Design the iron of a two-pole induction motor's rotor that turns round the outside of its stator. Heights are from the iron's rear face.

The stator is 65.4 mm across and 23 mm long, level with this part. It has twelve slots with mouths 2.4 mm wide. Keep the running gap between 0.25 and 0.4 mm. An aluminium cage will be cast through the iron, and needs at least 200 mm² of conductor section in all. The aluminium must not run into the air gap.

A fan wheel is pushed on from the rear by a sheet collar of 90.7 mm bore. The collar grips the iron by interference and must stop with its edge at 9.5 mm. Air passes outside, so stay within 95 mm across.

Top speed is 3,600 rpm and starting torque 0.35 N m. The motor should start from any position. Make it for 20,000 motors a year.

Slip makes the flux alternate in the rotor too, so the iron is 46 stamped and interlocked laminations of 0.5 mm M400-50A. The bore is finished at 66 mm after the cage is cast, for a 0.3 mm gap.

Seventeen round holes of 4 mm give 17 x 12.6 = 214 mm² of conductor. Seventeen shares no factor with the stator's twelve slots, so the bars never line up with several mouths together. The holes also twist by 12° along the stack. That is 6.9 mm at the bore, well over the 2.4 mm mouth, and it evens out the pull at starting.

The holes stay closed, with 0.8 mm of iron toward the bore, which keeps the aluminium out of the gap. Behind them 7.6 mm is left for the flux at the collar's seat.

The outside is 92 mm. Its rear 9.5 mm is turned to 90.8 mm: 0.1 mm of grip for the collar and a 0.6 mm shoulder to stop it.

CAD program (FreeCAD, mm):

```python
"""Rotor stack."""

import FreeCAD as App
import Part
from FreeCAD import Vector

STACK_Z = 36.5  # rear face of the iron, above the motor's mounting face; the solid itself starts at 0
PLATE_Z = 24  # fan wheel's back plate, from the same mounting face; the collar rises from it
COLLAR_H = 22
ROTOR_R = 46
BORE_R = 33
STACK_H = 23
BARS, BAR_D, BAR_AT, SKEW = 17, 4, 35.8, 12  # squirrel cage
RING_R, RING_H, RING_STEP = 41.3, 10, 6.5  # the cage's rear end ring, with a spigot turned on its lower end
WHEEL_SEAT_R, SEAT_LEAD = 45.4, (0.3, 1)  # on ring and stack, up to a shoulder that stops the collar
BORE_STOCK = 0.25
RUN_OUT = 2.5
SHOULDER_H = PLATE_Z + COLLAR_H - STACK_Z
AXIS = Vector(0, 0, 1)


def make_cage_bars():
    # the bars run out of both ends of the stack; the skew counts from its underside
    helix = Part.makeHelix(STACK_H * 360 / SKEW, STACK_H + 2 * RUN_OUT, BAR_AT)
    bar = Part.Wire(Part.makeCircle(BAR_D / 2, Vector(BAR_AT, 0, 0), AXIS))
    skewed = Part.Wire(helix.Edges).makePipeShell([bar], True, True)
    skewed.translate(Vector(0, 0, -RUN_OUT))
    lead = SKEW * RUN_OUT / STACK_H
    return [skewed.rotated(Vector(), AXIS, k * 360 / BARS - lead) for k in range(BARS)]


def make_rotor_cuts():
    """What the lathe takes off the cast rotor in one chucking: spigot, wheel seat and bore."""
    profile = [
        Vector(ROTOR_R + 1, 0, -RING_H),
        Vector(ROTOR_R + 1, 0, SHOULDER_H),
        Vector(WHEEL_SEAT_R, 0, SHOULDER_H),
        Vector(WHEEL_SEAT_R, 0, SEAT_LEAD[1] - RING_STEP),
        Vector(WHEEL_SEAT_R - SEAT_LEAD[0], 0, -RING_STEP),
        Vector(RING_R, 0, -RING_STEP),
        Vector(RING_R, 0, -RING_H),
    ]
    turned = Part.Face(Part.makePolygon(profile + profile[:1])).revolve(Vector(), AXIS, 360)
    bore = Part.makeCylinder(BORE_R, STACK_H + RUN_OUT)
    return [turned, bore]


def make_rotor_laminations():
    bars = make_cage_bars()
    stack = Part.makeCylinder(ROTOR_R, STACK_H)
    stack = stack.cut(Part.makeCylinder(BORE_R - BORE_STOCK, STACK_H))
    return stack.cut(bars)


stack = make_rotor_laminations().cut(make_rotor_cuts())

result = stack.removeSplitter()
Part.show(result)
```
